Reduction wheel between a stepper and the rack pinion of a small vertical lift, in a closed case in a quiet laboratory. It should run without oil.

Measured along the shaft from the first bearing's face:
- Shaft: 8.005 mm; a 2.5 mm cross pin, 16 mm long, passes at 9 mm.
- Bearings: the second one's face is at 12 mm. The wheel must keep the inner rings apart (10.6 mm outside) and not touch the outer ones.
- Motor pinion: 18 teeth, module 0.8, 20 deg, with its axis 36 mm away and teeth from 0.7 to 7 mm.
- Ratio 4:1.
- Case: a round pocket of 31 mm radius, 12 mm deep.
- Torque: 0.28 N m held for hours, 1.3 N m at most.

One per lift, 100 a year.

Ratio and centre distance leave one choice: 72 teeth of module 0.8, 59.2 mm over the tips, with 1.4 mm to spare in the pocket.

Acetal runs dry and quietly on a metal pinion, and it holds the standing load. At 0.28 N m the teeth carry 10 N, about 5 MPa at the root; at 1.3 N m it is 45 N and 24 MPa.

The teeth are 5.5 mm wide and lie inside the pinion's 6.3 mm, so small errors in height cost no contact. A 16 mm hub, as long as the pin, gives the pin 4 mm of bearing on each side of the shaft: 1.3 N m / 12 mm is 108 N on 10 mm², 11 MPa.

Both ends step down to 10.5 mm, which touches only the inner rings, and the whole is 12 mm long to fill the gap between them. Bore and tip circle are turned from rod in one chucking, and the wheel is then hobbed on its bore, so the teeth run true to the shaft.

The model, in CadQuery:

```python
"""Lift wheel. Acetal, since PTFE teeth would creep under the carriage's weight"""

import math
import cadquery as cq


def polar(radius, angle):
    return radius * math.cos(math.radians(angle)), radius * math.sin(math.radians(angle))


GEAR_MODULE = 0.8
WHEEL_TEETH = 72
BACKLASH = 0.06
CASE_DEEP = 12
PINION_NECK = 10.5
WHEEL_Z, WHEEL_FACE, WHEEL_HUB, WHEEL_BORE, CROSS_PIN_D, CROSS_PIN_Z = 1, 5.5, 16, 8.04, 2.5, 9


def gear(module, teeth, z=0):
    """Involute teeth of 20 degrees, one of them on +x."""
    pitch = module * teeth / 2
    base, tip, root = pitch * math.cos(math.radians(20)), pitch + module, pitch - 1.25 * module

    def involute(r):
        a = math.acos(min(base / r, 1))
        return math.tan(a) - a

    def half(r):
        return math.degrees((math.pi * module / 2 - BACKLASH) / (2 * pitch) + involute(pitch) - involute(r))

    start = max(base, root + 0.2 * module)
    foot = half(start) + math.degrees(0.12 * module / root)
    sketch = cq.Workplane("XY", origin=(0, 0, z)).moveTo(*polar(root, -foot))
    for k in range(teeth):
        a, b = 360 * k / teeth, 360 * (k + 1) / teeth
        sketch = (
            sketch.lineTo(*polar(start, a - half(start)))
            .threePointArc(polar(pitch, a - half(pitch)), polar(tip, a - half(tip)))
            .threePointArc(polar(tip, a), polar(tip, a + half(tip)))
            .threePointArc(polar(pitch, a + half(pitch)), polar(start, a + half(start)))
            .lineTo(*polar(root, a + foot))
        )
        if k < teeth - 1:
            sketch = sketch.lineTo(*polar(root, b - foot))
    return sketch.close()


neck = cq.Workplane("XY").circle(PINION_NECK / 2).extrude(CASE_DEEP)
hub = cq.Workplane("XY", origin=(0, 0, WHEEL_Z)).circle(WHEEL_HUB / 2).extrude(CASE_DEEP - 0.5 - WHEEL_Z)
bore = cq.Workplane("XY").circle(WHEEL_BORE / 2).extrude(CASE_DEEP)
cross_pin = cq.Workplane("XZ", origin=(0, 0, CROSS_PIN_Z)).circle(CROSS_PIN_D / 2).extrude(WHEEL_HUB, both=True)

wheel = (
    gear(GEAR_MODULE, WHEEL_TEETH, WHEEL_Z)
    .extrude(WHEEL_FACE)
    .union(hub)
    .union(neck)
    .cut(bore)
    .cut(cross_pin)
)

result = wheel
```
